How the table top is held to its frame is your piece: a strip along the inside of each side apron, two per table, 80 a year.

Set x = 0 on the apron's inner face, y = 0 at mid-length and z = 0 at the underside of the apron's groove. The groove is 5 mm deep (+x) and 10.2 high. The legs are at y = ±175, and the apron must close on them. The top's underside is at z = 18; above it are 15 mm of plywood and 1 mm of veneer that nothing may mark.

A drawer strip runs along the apron below, from x = 0 to −18, with its upper face at z = −20.5. The top must come off for repairs, from below. People lift the table by its top: allow 110 N in all, half of it on each strip.

Lifting by the top pulls this strip off the apron, so it shouldn't hang on a plain glued face. A tongue 5 x 10 mm along its lower edge goes into the groove, and the strip is glued there. It is beech, moulded in lengths, sawn to 349 mm so that it can't hold the apron off the legs, and then drilled.

Three countersunk 3.5 x 30 wood screws hold the top and can be undone. Through 18 mm of beech they enter the plywood by 12 mm, leaving 3 mm under the veneer. Each carries about 55/3 = 18 N, which is little for that grip.

The screws are at x = −26, 8 mm clear of the drawer strip's edge, so a driver reaches them from below. That sets the width: 33 mm leaves 7 mm from the screw's axis to the edge. They stand at y = −140, 0 and 140.

The model, in FreeCAD:

```python
"""Top cleat."""

import FreeCAD as App
import Part
from FreeCAD import Vector

TOP = 416
FRAME_W = 408
LEG = 33
SPAN_X = FRAME_W - 2 * LEG
SPAN_Y = TOP - 2 * LEG
RUNNER_T = 10
HOUSING = 5
STRIP_L = SPAN_Y - 1  # short of the legs, so that the tenon shoulders close
CLEAT_W, CLEAT_H, TOP_SCREW_X, TOP_SCREW_YS = 33, 18, 145, (-140, 0, 140)
FRAME_SCREW = (3.5, 30, 2.5, 4)

CLEAT_SECTION = [(-CLEAT_W, 0), (HOUSING, 0), (HOUSING, RUNNER_T), (0, RUNNER_T), (0, CLEAT_H), (-CLEAT_W, CLEAT_H)]

points = [Vector(x, -STRIP_L / 2, z) for x, z in CLEAT_SECTION]
section = Part.Face(Part.makePolygon(points + points[:1]))
result = section.extrude(Vector(0, STRIP_L, 0))

for y in TOP_SCREW_YS:
    pos = Vector(TOP_SCREW_X - SPAN_X / 2, y, 0)
    hole = Part.makeCylinder(FRAME_SCREW[3] / 2, CLEAT_H, pos)
    countersink = Part.makeCone(FRAME_SCREW[0], 0, FRAME_SCREW[0], pos)
    result = result.cut(hole).cut(countersink)

Part.show(result)
```
